Two rocking arms carry the drive wheels of an indoor vehicle, one on each side. Both rock on one common axis and need something to turn on.

- Two stands hold it. Each is 25 mm wide, centred 167.3 mm from the vehicle's centre line, and clamps it with a set screw.
- Each rocking arm turns on a greased bronze bush, 44 mm long, between 180 and 224 mm from the centre line.
- The bores of stands and bushes will be made to suit. The bushes are 36 mm outside and need a wall of at least 5 mm.
- The bushes must not wander outward. Anything at the ends must stay within 260 mm of the centre line.
- The space between the stands is free.
- Motion: ±3°, slow.
- Worst load: the floor pushes one rocking arm up with 3 kN, 236 mm from the centre line, when the laden vehicle leans to one side.
- 100 a year are needed.

One shaft right through keeps both pivots in line without any adjustment, which two separate stub pins would need. It is cut from ground, hardened shafting, so the surface that the bushes run on needs no further work.

The bush's wall allows a diameter of up to 26 mm, and 25 mm is a stock size. The load acts 56 mm outside the stand's face: 3,000 N × 56 mm = 168 N m, or 110 MPa on a section modulus of 1,534 mm³.

The length is 448.4 mm. Each end stands 0.2 mm proud of its bush, so a washer screwed against the end holds the bush without clamping it. An M8 thread, 18 mm deep, takes that screw.

The model, in FreeCAD:

```python
"""Cross shaft."""

import math
import FreeCAD as App
import Part
from FreeCAD import Vector


def tan(degrees):
    return math.tan(math.radians(degrees))


PITCH = {3: 0.5, 4: 0.7, 5: 0.8, 6: 1, 8: 1.25}
TAP_DRILL = {3: 2.5, 4: 3.3, 5: 4.2, 6: 5, 8: 6.8}
ROCKER_X = 200
ROCKER_T = 12
PIVOT_D = 25
BUSH_OUT = 12
SHAFT_THREAD = 18


def drilled(d, depth):
    """The room that a twist drill leaves below z = 0."""
    bottom = Vector(0, 0, -depth)
    room = Part.makeCylinder(d / 2, depth, bottom)
    tip = Part.makeCone(d / 2, 0, d / 2 / tan(59), bottom, Vector(0, 0, -1))
    return room.fuse(tip)


def tapped(shape, d, depth, place):
    """Blind threads, drilled two pitches deeper."""
    thread = Part.makeCylinder(d / 2, depth, Vector(0, 0, -depth))
    drill = drilled(TAP_DRILL[d], depth + 2 * PITCH[d])
    for room in (thread, drill):
        shape = shape.cut(room.transformed(place.toMatrix()))
    return shape


def below(z):
    """The plane at z, seen from underneath."""
    return App.Placement(Vector(0, 0, z), App.Rotation(Vector(1, 0, 0), 180))


PIVOT_X = ROCKER_X + ROCKER_T + BUSH_OUT + 0.2


def make_cross_shaft():
    shaft = Part.makeCylinder(PIVOT_D / 2, 2 * PIVOT_X, Vector(0, 0, -PIVOT_X))
    shaft = tapped(shaft, 8, SHAFT_THREAD, App.Placement(Vector(0, 0, PIVOT_X), App.Rotation()))
    shaft = tapped(shaft, 8, SHAFT_THREAD, below(-PIVOT_X))
    return shaft


result = make_cross_shaft()
Part.show(result)
```
